- Job: the rail in each leg of a reach truck, along which the mast carriage rolls.
- Datum: x from the bulkhead's front face, y from the truck's centreline, z from the floor.
- Two rollers a side, 107.3 mm in diameter and 31 mm wide, at z 145, y 466 to 497. The rear one starts at x 70; the front one runs from x 605 to 1,139. They need under 1 mm of play.
- A side roller in each bears outward, adjustable between y 497 and 501.
- Load: 26 kN down at the front roller, 11 kN up at the rear one.
- Supports: bulkhead at x 0, wheel axle at x 1,005.
- The bay between the legs stays 920 mm wide. A scanner looks across it beyond x 1,190.
- The truck's mast runs on the same rollers, in stock sections.
- Dry indoor use; 400 a year.

The rollers need two parallel tracks and a side face, which is a channel lying open toward the bay. I saw it from the rolled S355 mast section, 140 x 55 x 16 mm, so the leg needs no stock of its own and no machining. There are 108 mm between its flanges, leaving the 107.3 mm roller 0.7 mm of play. With the flange tips at y 460, the web's face falls at y 499, in the middle of the side roller's adjustment.

The rail's worst bending as a beam comes with the carriage retracted: 26 kN, 605 mm from the bulkhead and 400 mm from the axle, gives 6.26 kNm, of which the rear roller's upward push takes off 0.3. On 121 cm³ that is 49 MPa, even if the channel carries it alone. The lower flange works harder: the front roller's middle stands 17.5 mm off the web, so 26 kN bends the flange's root by 0.455 kNm. Spread at 45 degrees, over 35 mm of the rail, that is 305 MPa; with the 49 MPa along the rail it makes an equivalent stress of 332 MPa, against a yield point of 355. It holds, but the flange sets the limit for the roller's load. The length is 1,190 mm. It stops where the scanner's view begins, and leaves 51 mm of track past the front roller's axis at full reach.

The part in build123d (millimetres):

```python
"""Leg channel, drawn standing on its bulkhead end.

z is the brief's x; y runs from the channel's back, at the brief's y 515, toward the bay; x = 0 is its mid-height, at the brief's z 145.
BODY_FRONT and RAIL_END are counted from the truck's steering axis, 380 behind the bulkhead's front face."""

import math
from build123d import *

BODY_FRONT = 380
CHANNEL_W, CHANNEL_H, CHANNEL_T = 140, 55, 16  # one rolled section for legs and mast
RAIL_END = 1570  # past it the leg scanners look across the mouth of the bay
STUB_D = 40
UP = (0, 0, 1)
FAR = (0, 1, 0)
CUT = Mode.SUBTRACT


def at(x=0, y=0, z=0, way=UP, turn=0):
    """A place whose z points along way."""
    across = (0, way[0], 0) if way[0] else (1, 0, 0)
    return Location(Plane((x, y, z), x_dir=across, z_dir=way)) * Rot(0, 0, turn)


def outline(*points, mode=Mode.ADD):
    """A face through corners (u, v) or (u, v, radius)."""
    ends = []
    for before, corner, after in zip(points[-1:] + points[:-1], points, points[1:] + points[:1]):
        here = Vector(corner[:2])
        if len(corner) < 3 or not corner[2]:
            ends.append([here])
            continue
        back, ahead = (Vector(before[:2]) - here).normalized(), (Vector(after[:2]) - here).normalized()
        half = math.acos(back.dot(ahead)) / 2
        leg, rise = corner[2] / math.tan(half), corner[2] / math.sin(half) - corner[2]
        ends.append([here + back * leg, here + (back + ahead).normalized() * rise, here + ahead * leg])
    edges = []
    for this, following in zip(ends, ends[1:] + ends[:1]):
        edges += [Edge.make_three_point_arc(*this)] if len(this) > 1 else []
        edges += [Edge.make_line(this[-1], following[0])] if (this[-1] - following[0]).length > 1e-6 else []
    add(Face(Wire(edges)), mode=mode)


def rect(u0, u1, v0, v1, r=0, mode=Mode.ADD):
    outline((u0, v0, r), (u1, v0, r), (u1, v1, r), (u0, v1, r), mode=mode)


def block(x0, x1, y0, y1, z0, z1, r=0, mode=Mode.ADD):
    """A box, its upright edges rounded by r."""
    with BuildSketch(Plane.XY.offset(z0)) as plan:
        rect(x0, x1, y0, y1, r)
    extrude(plan.sketch, amount=z1 - z0, dir=UP, mode=mode)


def boss(d, z0, z1, *places, mode=Mode.ADD):
    """A round from z0 to z1 along the z of each place."""
    with Locations(*(places or [(0, 0)])), Locations((0, 0, (z0 + z1) / 2)):
        Cylinder(d / 2, z1 - z0, mode=mode)


def bore(d, z0, z1, *places):
    boss(d, z0, z1, *places, mode=CUT)


def channel(length, *stub_heights):
    """The rolled section along z, its back on y = 0, with holes for welded stubs."""
    block(-CHANNEL_W / 2, CHANNEL_W / 2, 0, CHANNEL_H, 0, length)
    block(CHANNEL_T - CHANNEL_W / 2, CHANNEL_W / 2 - CHANNEL_T, CHANNEL_T, CHANNEL_H, 0, length, mode=CUT)
    for z in stub_heights:
        bore(STUB_D, 0, CHANNEL_T, at(z=z, way=FAR))


with BuildPart() as part:
    channel(RAIL_END - BODY_FRONT)

result = part.part
```
